We need a seal between a motor's plastic end cover and the turned aluminium face it closes on, good for IP55. Quantity: 30,000 a year.

Take the motor's axis as datum. The cover's rim is a cross: sides at x = ±29.5 up to y = ±18.8, top and bottom at y = ±27.6 out to x = ±10.5. Flanks join them, 24.5 from the axis, with normals at 60 degrees to x. Corners are R2 outside and R1.5 inside. The rim's wall is 2.5 thick. In each corner a second wall crosses at 45 degrees, from 22.8 to 24.6 from the axis; it must seal too, because screw counterbores of 5.8 at (±25.5, ±15) leak. Stops hold the faces 1.2 apart. Inside, screw heads of 4.5 stand at radius 22.8, 14 degrees above and below the x axis on both sides.

Both faces are flat and the stops fix the gap, so a flat ring cut from NBR sheet on a steel-rule die will do. Sheet of 1.5 mm in a 1.2 mm gap is squeezed by 0.3 mm, or 20 %.

The outer edge follows the cover's rim. The band is 3.2 mm wide, so it reaches 0.7 mm inside the 2.5 mm wall and allows for a misplaced gasket. In the corners the inner edge runs at 45 degrees, 22.1 mm from the axis. That puts rubber under the whole crossing wall, again with 0.7 mm to spare, and leaves 0.3 mm to the nearest screw head. Outside that wall the rubber stays whole and covers the counterbores. This makes the corners broad, but the gasket remains one piece with no holes to line up.

The part in CadQuery (millimetres):

```python
"""Cover gasket."""

import math
import cadquery as cq

GASKET_T = 1.5
GASKET_W = 3.2
COVER_FRONT = (27.6, 10.5, 29.5, 18.8, 24.5)
COVER_DIAGONAL, COVER_WALL, COVER_R = 60, 2.5, 2
SEAL_WALL_FROM = 22.8


def polar(radius, angle):
    return radius * math.cos(math.radians(angle)), radius * math.sin(math.radians(angle))


def cover_corners(size, inset=0.0, seal=None):
    """The cover's cross-shaped outline, anticlockwise, as (x, y, radius). seal: how far from the axis a line at 45 degrees cuts off the shoulders."""
    top, lobe, side, shoulder, diagonal = (v - inset for v in size)
    c, s = polar(1, COVER_DIAGONAL)
    outer, inner = max(COVER_R - inset, 0.8), 1.5 + inset
    flank = [(side, shoulder, outer), ((diagonal - shoulder * s) / c, shoulder, inner)]
    if seal:
        reach = seal * math.sqrt(2)
        y = (diagonal - reach * c) / (s - c)
        flank = [(side, reach - side, COVER_R), (reach - y, y, COVER_R)]
    quarter = flank + [(lobe, (diagonal - lobe * c) / s, inner), (lobe, top, outer)]
    half = quarter + [(-x, y, r) for x, y, r in reversed(quarter)]
    return half + [(-x, -y, r) for x, y, r in half]


def rounded_polygon(points):
    """A sketch from (x, y, radius) corners."""
    corners = [(x, y) for x, y, _ in points]
    outline = cq.Sketch().polygon(corners + corners[:1])
    for x, y, radius in points:
        outline = (
            outline.reset()
            .vertices(cq.selectors.NearestToPointSelector((x, y, 0)))
            .fillet(radius)
        )
    return outline.reset()


def gasket_opening():
    """The gasket's inner edge; outside it, the corners cover the tie screws' counterbores."""
    return cover_corners(COVER_FRONT, GASKET_W, SEAL_WALL_FROM + COVER_WALL - GASKET_W)


opening = cq.Workplane("XY").placeSketch(rounded_polygon(gasket_opening())).extrude(GASKET_T)

result = (
    cq.Workplane("XY")
    .placeSketch(rounded_polygon(cover_corners(COVER_FRONT)))
    .extrude(GASKET_T)
    .cut(opening)
)
```
